Holds a 19.5 in monitor on a post so that a fitter can tilt it. Datum: the centre of the monitor's flat back.
- Monitor: 2.2 kg, four M4 holes on a 75 mm square. The weight acts about 100 mm in front of the tilt axis.
- Post: 100 mm wide. The tilt axis is an M6 bolt through it, 78 mm behind the monitor's back and 40 mm above the datum.
- A second M6 bolt crosses the post 60 mm below the first. A friction washer, 1.6 mm thick, lies on each side of the post at both bolts.
- Motion: 8 degrees up and down, held by friction wherever it is left.
- The part must not show past the 463 x 278 mm monitor.
- Workshop air, greasy hands. 2,000 a year.

The monitor pulls on the tilt axis with about 22 N x 0.1 m = 2.2 Nm, which friction has to hold. Two cheeks, one on each side of the post, give four rubbing faces at the two bolts. So I bend a channel from 2 mm S235 sheet: a flat back for the monitor and two cheeks 103.2 mm apart inside, which is the post plus two washers. Sheet this thin also gives a little when the bolts draw the cheeks on to the washers.

The upper bolt goes through a plain 6.3 mm hole. The lower one runs in a curved slot at 60 mm radius, 8 degrees each way, so its ends are the tilt stops and no extra part is needed.

The channel is 110 mm high, enough for the 75 mm hole square. The M4 screws go in from behind, between the cheeks, before the plate is hung on the post. The cheeks' free corners are rounded to 8 mm. The plate is laser cut, bent and powder coated.

The part in CadQuery (millimetres):

```python
"""Monitor plate.

The origin is the centre of the monitor's front, 40 mm in front of the datum on its flat back; y points up and z forward, out of the screen.
"""

import math

import cadquery as cq

THIN = 2
CLEAR = {3: 3.4, 4: 4.5, 5: 5.5, 6: 6.6, 8: 9, 10: 11}
POST = (100, 50)
MONITOR_BACK = 40
VESA = 75
TILT_PIVOT = (40, -118)
TILT_ARM = 60
TILT = 8
NYLON = 1.6

x, face, (y, z) = POST[0] / 2 + NYLON + THIN / 2, -MONITOR_BACK - THIN / 2, TILT_PIVOT
bottom = z - 16


def block(width, top, bend):
    """A block forward from the cheeks' rear edges, with its two upright front edges rounded."""
    return (
        cq.Workplane("XY", origin=(0, 0, bottom))
        .box(width, 110, top - bottom, centered=(True, True, False))
        .edges("|Y and >Z")
        .fillet(bend)
    )


def swing(r, angle):
    """A point around the tilt pivot."""
    a = math.radians(angle)
    return (y + r * math.cos(a), z + r * math.sin(a))


plate = block(2 * x + THIN, face + THIN / 2, 2 * THIN).cut(block(2 * x - THIN, face - THIN / 2, THIN))
plate = plate.edges("|X and <Z").fillet(8)

# VESA 75
plate = plate.cut(
    cq.Workplane("XY", origin=(0, 0, face)).rarray(VESA, VESA, 2, 2).circle(CLEAR[4] / 2).extrude(13, both=True)
)

pivot = cq.Workplane("YZ").center(y, z).circle(3.15).extrude(POST[0], both=True)
outer, inner = TILT_ARM + 3.15, TILT_ARM - 3.15
slot = (
    cq.Workplane("YZ")
    .moveTo(*swing(outer, 180 - TILT))
    .threePointArc(swing(outer, 180), swing(outer, 180 + TILT))
    .tangentArcPoint(swing(inner, 180 + TILT), relative=False)
    .threePointArc(swing(inner, 180), swing(inner, 180 - TILT))
    .tangentArcPoint(swing(outer, 180 - TILT), relative=False)
    .close()
    .extrude(POST[0], both=True)
)

result = plate.cut(pivot).cut(slot)
```
